- Seven pump channels need an outlet and an inlet at the front of a column, where users connect tubes. Each port joins a front fitting to one behind.
- Fittings, both sides: 1/4-28 flat-bottom type, reaching 8 mm into the port.
- Datum: front face of the column's 2 mm sheet, at the middle channel.
- Channels: 50 mm apart in height, alternately 6 mm right and left of centre. In each, the outlet is 9 mm above and the inlet 9 mm below the channel's height.
- The sheet has a 37 × 41 mm opening at every channel, and M3 studs pointing back on the centreline, 178 mm above and below datum, ending 20 mm behind the front face.
- Nuts inside the column leave 105 mm of width.
- Medium: pH 1 to 8, up to 3.5 bar, little trapped volume.
- Users tighten fittings by hand, often. 60 a year.

Fourteen single unions would each need a nut and could turn when a user tightens a fitting. One strip can't turn, and two studs hold it. It is milled from polypropylene, which resists the media and takes the threads.

The ports are tapped right through. Front to back the strip measures 16 mm, twice the fittings' 8 mm reach, so the two ends meet in the middle and trap almost no medium.

Behind the sheet the strip is 54 × 370 × 14 mm. Seven pads of 36 × 40 mm stand 2 mm higher and fill the openings with 0.5 mm of play on each side. They come flush with the column. Turning loads go to the two studs: these have only 0.2 mm of play on each side in their holes, so they stop the strip before a pad touches the sheet. A shallow 0.5 mm recess frames each pair.

The stud holes are 3.4 mm and lie beyond the end channels. The studs stand 4 mm out of the back, enough for plain M3 nuts.

The model, in CadQuery:

```python
"""Port strip. The brief's datum, on the column's centreline, is at x = 0, y = -14, z = 242; y points back and z up."""

import cadquery as cq

SHEET = 2  # thickness of the column's sheet
CLEAR = {2.5: 2.9, 3: 3.4, 4: 4.5, 5: 5.5, 6: 6.6}
PORT = 6.35
PORT_DEPTH = 8
COLOURS = {"Black": "#202020", "Red": "#d8262c", "Orange": "#f0601c", "Yellow": "#f0d030", "Green": "#18a868", "Blue": "#2048b0", "Violet": "#b848b8"}
CHANNELS = range(len(COLOURS))


def row(pitch, count=len(CHANNELS), middle=0):
    return [middle + pitch * (k - (count - 1) / 2) for k in range(count)]


UNION = 2 * PORT_DEPTH
COLUMN_Y = -14
PORT_Z, PORT_SHIFT, PORT_GAP, PORT_PAD, PORT_RECESS = row(-50, middle=242), 6, 9, (36, 40), (16, 0.5)
PADS = [(-PORT_SHIFT if k % 2 else PORT_SHIFT, z) for k, z in enumerate(PORT_Z)]
PUMP_PORTS = [[(x, z + PORT_GAP), (x, z - PORT_GAP)] for x, z in PADS]  # out, in
STRIP_STUDS = [(0, PORT_Z[-1] - 28), (0, PORT_Z[0] + 28)]

back = COLUMN_Y + UNION

strip = (
    cq.Workplane("XZ", origin=(0, back, PORT_Z[3]))
    .rect(54, 370)
    .extrude(UNION - SHEET)
    .edges("|Y")
    .fillet(3)
)
pads = (
    cq.Workplane("XZ", origin=(0, COLUMN_Y + SHEET, 0))
    .pushPoints(PADS)
    .rect(*PORT_PAD)
    .extrude(SHEET)
    .edges("|Y")
    .fillet(1.5)
)
front = cq.Workplane("XZ", origin=(0, COLUMN_Y, 0))

result = (
    strip.union(pads)
    .copyWorkplane(front)
    .pushPoints(PADS)
    .slot2D(PORT_RECESS[0] + 2 * PORT_GAP, PORT_RECESS[0], 90)
    .cutBlind(-PORT_RECESS[1])
    .pushPoints([q for pair in PUMP_PORTS for q in pair])
    .hole(PORT)
    .pushPoints(STRIP_STUDS)
    .hole(CLEAR[3])
)
```
